A robot arm's column rises through a hole in a kitchen worktop. This part hides the hole and keeps crumbs out.
- The column is round, 80 mm across, painted, and stands still in the middle of the hole.
- The hole is 130 mm across.
- The part lies on the worktop in a bed of sealant. It goes over the column from above, before the rest of the arm is fitted.
- A palm, about 60 mm wide, may press on its inner edge with 50 N.
- It is wiped daily with kitchen cleaners, and hands and cloths pass over its edge.
- 1,000 a year.

Daily wet cleaning and a visible face point to stainless 304, and a flat ring needs only cutting from sheet and its edges smoothed. As it can go on before the rest of the arm, it stays in one piece without a slit.

The outside is 140 mm, which covers the hole by 5 mm all round and leaves a land for the sealant. The bore is 80.8 mm. The 0.4 mm gap keeps the paint from being scraped and stops crumbs, though not standing water.

From the hole's edge to the bore the sheet overhangs by 24.6 mm. With 50 N on a 60 mm wide strip, 1.5 mm sheet sees 50 × 24.6 / (60 × 1.5² / 6) = 55 MPa, well within 304's yield. The low edge also lets a cloth slide over it, as it is rounded. Cut sheet left square can cut a hand and snag a cloth, so the two upper edges, outside and at the bore, have a 0.5 mm radius, and the lower ones are deburred. Below its radius the bore is still straight for 1 mm, which keeps the 0.4 mm gap.

CAD program (CadQuery, mm):

```python
"""Counter disc."""

import cadquery as cq

COLUMN_R, DISC_D, DISC_T = 40, 140, 1.5
DISC_EDGE = 0.5  # radius of the two upper edges; the lower ones are deburred

result = (
    cq.Workplane("XY")
    .circle(DISC_D / 2)
    .circle(COLUMN_R + 0.4)
    .extrude(DISC_T)
    .faces(">Z")
    .edges()
    .fillet(DISC_EDGE)
)
```
